When a robot arm's turning axis runs away, this pin is what stops it; 400 are made a year. Heights count from the floor of its 30 mm socket, which is 66 mm deep. Above it, a well 104 mm long in the direction of the blow and 32 mm wide rises to 126 mm. A bought buffer sleeve, 22 mm across and 32 mm long for a 16 mm end, stands on top. A lug hits the sleeve about 143 mm up, with 800 J at worst. The pin may be spoilt but must not break. It must then lift out past the turning housing, whose wall is 16 mm from the pin's axis. An M8 set screw enters from the side at 20 mm.

The pin has to absorb energy by bending, so toughness matters more than hardness. It is turned from 42CrMo4, then quenched and tempered to about 32 HRC, with a yield near 850 MPa.

A 24 mm neck yields fully at 24³/6 × 850 = 1,960 N m, so 800 J bends it by about 23 degrees. The well leaves it 40 mm to each side, enough for over 30.

The shank is 29.7 mm thick, so it stays straight, slips out of the socket and clears the housing by 1 mm. An 8 mm taper joins it to the neck. The 16 mm end sees 25 kN × 17 mm = 430 N m and can take 580. A groove 10 mm wide receives the set screw, which keeps the pin down.

The model, in FreeCAD:

```python
"""Stop pin."""

import FreeCAD as App
import Part
from FreeCAD import Vector

STOP_D = 30
STOP_SEAT_L = 66
STOP_WELL_DEPTH = 60
STOP_SCREW_H = 20


def spin(profile):
    """Revolves (radius, height) corners about the z axis."""
    points = [Vector(r, 0, z) for r, z in profile]
    face = Part.Face(Part.makePolygon(points + points[:1]))
    return face.revolve(Vector(0, 0, 0), Vector(0, 0, 1), 360)


def tube(bore, d, start, end):
    return [(bore / 2, start), (d / 2, start), (d / 2, end), (bore / 2, end)]


def turned_groove(z, d, width, depth):
    return spin(tube(d - 2 * depth, d + 2, z - width / 2, z + width / 2))


def barrel(d, low, high, edge=0.5):
    return [(d / 2 - edge, low), (d / 2, low + edge), (d / 2, high - edge), (d / 2 - edge, high)]


STOP_PLAY = 0.3
STOP_NECK_D = 24
STOP_TAPER_L = 8
STOP_HEAD_D = 16
BUFFER_L = 32
STOP_WAIST_W, STOP_WAIST_DEPTH, STOP_DECK = 10, 1.5, STOP_SEAT_L + STOP_WELL_DEPTH
STOP_SHANK_D, STOP_L = STOP_D - STOP_PLAY, STOP_DECK + BUFFER_L

# Outside as (radius, z) corners, from the low end up
outside = [
    *barrel(STOP_SHANK_D, 0, STOP_SEAT_L, 1)[:2],
    (STOP_SHANK_D / 2, STOP_SEAT_L - STOP_TAPER_L),
    (STOP_NECK_D / 2, STOP_SEAT_L),
    *barrel(STOP_NECK_D, 0, STOP_DECK, 1)[2:],
    (STOP_HEAD_D / 2, STOP_DECK),
    *barrel(STOP_HEAD_D, 0, STOP_L, 1)[2:],
]
pin = spin([(0, 0), *outside, (0, STOP_L)])

# a wide groove for a set screw
waist = turned_groove(STOP_SCREW_H, STOP_SHANK_D, STOP_WAIST_W, STOP_WAIST_DEPTH)

result = pin.cut(waist)
Part.show(result)
```
